- Adds lift round the end of a pressure housing, in the narrow space between housing and hull skin.
- Neighbours, from the hull's axis: skin at 147 mm inside radius; housing 230 mm in diameter, its axis 24 mm above the hull's; edges of a backbone channel 97 mm below the hull's axis.
- Along the housing, 71 mm is free between a saddle and the housing's end. The last 10 mm of the housing is the flange of its cap, as wide as the tube, and the cap must still come out. At one place two of these parts share it.
- It goes on over the housing's end and must stay put without touching the saddle's screws.
- Water must reach the housing on the backbone's side, over a width of at least 100 mm, to cool it.
- At least 0.35 kg of lift each in sea water, to 500 m. Twelve are needed a year.

Two collars have to fit into 71 mm, so each is 35 mm long. I mill them from a slab of rigid closed-cell foam of 360 kg/m³.

The outside has a radius of 146.5 mm, 0.5 mm clear of the skin. The bore is 230.3 mm, which slides over the housing and leaves a thin gap for adhesive. Because the housing sits off centre, the wall is only 7.4 mm at the top and grows toward the lower sides, where most of the lift is.

A flat clears the backbone. A window 110 mm wide opens the ring on that side, so water washes the tube there. The piece is then a C, but the bond to the tube supports it all the way round. Where two share the space, the outer one reaches 9 mm over the cap's flange. The last 10 mm of the housing stays free of adhesive, so that the cap still comes out; the other 26 mm of that collar are bonded, which is ample for 0.40 kg of lift.

About 17,100 mm² of section over 35 mm makes 0.60 litre, or 0.40 kg of lift.

The model, in OpenSCAD:

```openscad
// Short collar.

$fn = 360;

BONE_H = 40;
BONE_BACK = -137;
BONE_TOP = BONE_BACK + BONE_H;
CAN_R = 115;
CAN_OFFSET = 24;
FOAM_R = 146.5;
SHORT_COLLAR_T = 35;
length = SHORT_COLLAR_T;
eps = 0.01;

module collar_profile() {
    difference() {
        circle(r = FOAM_R);
        translate([0, CAN_OFFSET])
            circle(r = CAN_R + 0.15);
        // flat back at BONE_TOP
        translate([-FOAM_R - eps, -FOAM_R - eps])
            square([2 * (FOAM_R + eps), BONE_TOP + FOAM_R + eps]);
        // opening through the back
        translate([0, BONE_TOP])
            square([110, 60], center = true);
    }
}

linear_extrude(height = length)
    collar_profile();
```
